- Pushes the rod of a single-acting lift cylinder.
- Datum: lower face, z up, on the axis.
- Bore 50. Oil at up to 140 bar acts from below, 27.5 kN in all.
- Rod: 35 diameter, its flat end at z 40, with an M16 thread 26 deep.
- Bought rings: a lip seal 50 x 42 x 8, and a split guide band 50 x 47 x 9.8.
- When lowered, it rests on an 18 mm boss in the middle. At full stroke its top edge meets the gland.
- Runs in hydraulic oil. It must be possible to tighten it without gripping its outside.
- 150 needed each year.

Turned from C45 bar in one set-up, so that both ring grooves, the stud and the rod's seat are concentric.

The body is 49.6 mm across, 0.2 mm clear of the bore on each side, and the guide band touches first instead of the steel. The seal's groove is 42 in diameter and 9 wide, near the pressure side. The band's groove above it is 47 and 10 wide.

An M16 stud made in one with the piston screws into the rod and ends 22 mm above the seat, inside the 26 mm thread. Oil pressure presses the seat against the rod's end, so the stud carries almost none of the 27.5 kN. A 13 mm neck at its root lets the thread run out and the faces close.

Two 5 mm holes in the lower face take a pin spanner. They lie 15 mm off the axis, outside the boss it rests on.

The part in CadQuery (millimetres):

```python
"""Piston."""

import math
import cadquery as cq

PISTON_Z = (290, 330)

SPANNER_HOLE = 5
SPANNER_DEEP = 6
PISTON_PCD = 30
PISTON_L, PISTON_STUD = PISTON_Z[1] - PISTON_Z[0], 22
PISTON = [(0, 0), (23.8, 0), (24.8, 1), (24.8, 5), (21, 5), (21, 14), (24.8, 14), (24.8, 18), (23.5, 18), (23.5, 28), (24.8, 28), (24.8, PISTON_L - 1), (23.8, PISTON_L), (6.5, PISTON_L), (6.5, PISTON_L + 4),
          (8, PISTON_L + 4), (8, PISTON_L + PISTON_STUD - 1.5), (6.5, PISTON_L + PISTON_STUD), (0, PISTON_L + PISTON_STUD)]


def lathe(profile):
    """Revolves a profile of (radius, z) about the z axis."""
    return cq.Workplane("XZ").polyline(profile).close().revolve(360, (0, 0, 0), (0, 1, 0))


def drill(d, depth):
    return lathe([(0, 0), (d / 2, 0), (d / 2, depth), (0, depth + d / 2 / math.tan(math.radians(59)))])


spanner_hole = drill(SPANNER_HOLE, SPANNER_DEEP)

piston = lathe(PISTON)
for x in (PISTON_PCD / 2, -PISTON_PCD / 2):
    piston = piston.cut(spanner_hole.translate((x, 0, 0)))

result = piston
```
